A robot joint's motor housing needs a rear cover that also carries the brake and electronics. There are three such joints in each robot, 450 covers a year. Distances are from the housing's rear end face.

- Housing: 82 outside, bore 70.06, four M3 threads on a 76 circle.
- Rear shaft bearing, 25 x 37 x 7: from 4.4 inside to 2.6 outside. Its outer ring must slide; a wave washer, 1.4 high when fitted, pushes it forward with 40 N.
- Motor windings: end 4 inside, and leave 53 clear across the middle.
- Brake: seats 5 outside, 1.5 N m, three M3 screws on a 48 circle.
- Circuit board: four M3 posts on a 64 circle, at 45° to the housing's screws.
- Three motor leads in a 4.5 bush, 31.2 from the axis, opposite the first housing screw.

The shaft turns at 2,400 rpm, so the bearing must run true to the housing.

Bearing bore and housing pilot must share an axis, so this is a turned part in 6061, with both diameters cut in one clamping and the holes drilled after.

A 70 pilot, 3 long, centres it in the housing. The flange outside is 82 across and 5 thick, which brings its rear face to where the brake sits.

The bearing bore is 37.03, so the ring slides. It is 8.4 deep: 7 for the bearing and 1.4 for the washer, which leans on a 1 mm lip at the back. To hold the bearing's front end, the bore runs on into a thin collar 1.4 long. At under 40 across, it stands well inside the windings.

Brake and post threads go through pilot and flange together, 8 mm or 2.7 diameters of M3. The brake loads each of its screws with only 1.5 / 0.024 / 3 = 21 N. The leads have a 4.5 hole for their bush.

CAD program (CadQuery, mm):

```python
"""Large brake seat: the motor housing's rear cover. z points to the rear, and the housing's rear end face lies at z = 101."""

import cadquery as cq

CLEAR = {2: 2.4, 2.5: 2.9, 3: 3.4, 4: 4.5, 5: 5.5, 6: 6.6, 8: 9, 10: 11, 12: 13.5}  # clearance holes
LEAD = 0.5  # lead-in chamfers
JOINT_GAP = 0.5

tail, bolt, clamp = 82, 4, 4
roller, disc = (60, 90, 13), 3
spline, cup = (85, 10), 21.8
shaft_seal, ball = (25, 32, 4), (25, 37, 7)
stator, winding = (70, 51, 18), 5
small_screw = 3
cover_circle, brake, brake_circle, post_circle = 76, (56, 12), 48, 64

WAVE_HIGH = 1.4
BEARING_PLAY = 0.03  # a bearing's bonded or sliding seat
LEAD_ANGLE = 180  # where the motor's leads pass the brake seat

z_clamp = JOINT_GAP + bolt
z_roller = z_clamp + clamp
z_disc = z_roller + roller[2]
z_cup = z_disc + disc
z_spline = z_cup + cup
z_web = z_spline + spline[1]
z_ball = round(2 * (z_web + shaft_seal[2] + 0.6)) / 2
z_room = z_ball + ball[2]
z_stack = z_room + 1 + winding
z_cover = z_stack + stator[2] + winding + 1
z_rear = z_cover - WAVE_HIGH
z_tail = z_cover + 3
z_brake = z_cover + ball[2] + 1

lead_place = (brake[0] + stator[0]) / 4 - 0.3
pilot, bore, lip = stator[0] / 2, (ball[1] + BEARING_PLAY) / 2, ball[1] / 2 - 2

# half section through (radius, z), with its chamfers
seat = (
    cq.Workplane("XZ")
    .polyline([
        (bore, z_rear + 0.3),
        (bore + 0.3, z_rear),
        (bore + 1.3, z_rear),
        (bore + 1.3, z_cover),
        (pilot - LEAD, z_cover),
        (pilot, z_cover + LEAD),
        (pilot, z_tail),
        (tail / 2, z_tail),
        (tail / 2, z_brake - 0.3),
        (tail / 2 - 0.3, z_brake),
        (lip, z_brake),
        (lip, z_brake - 1),
        (bore, z_brake - 1),
    ])
    .close()
    .revolve(360, (0, 0, 0), (0, 1, 0))
)

seat = (
    seat.copyWorkplane(cq.Workplane("XY", origin=(0, 0, z_brake)))
    .polarArray(cover_circle / 2, 0, 360, 4)
    .hole(CLEAR[small_screw], z_brake - z_tail)
    .polarArray(brake_circle / 2, 0, 360, 3)
    .hole(small_screw)
    .polarArray(post_circle / 2, 45, 360, 4)
    .hole(small_screw)
    .polarArray(lead_place, LEAD_ANGLE, 360, 1)
    .hole(small_screw + 1.5)
)

result = seat
```
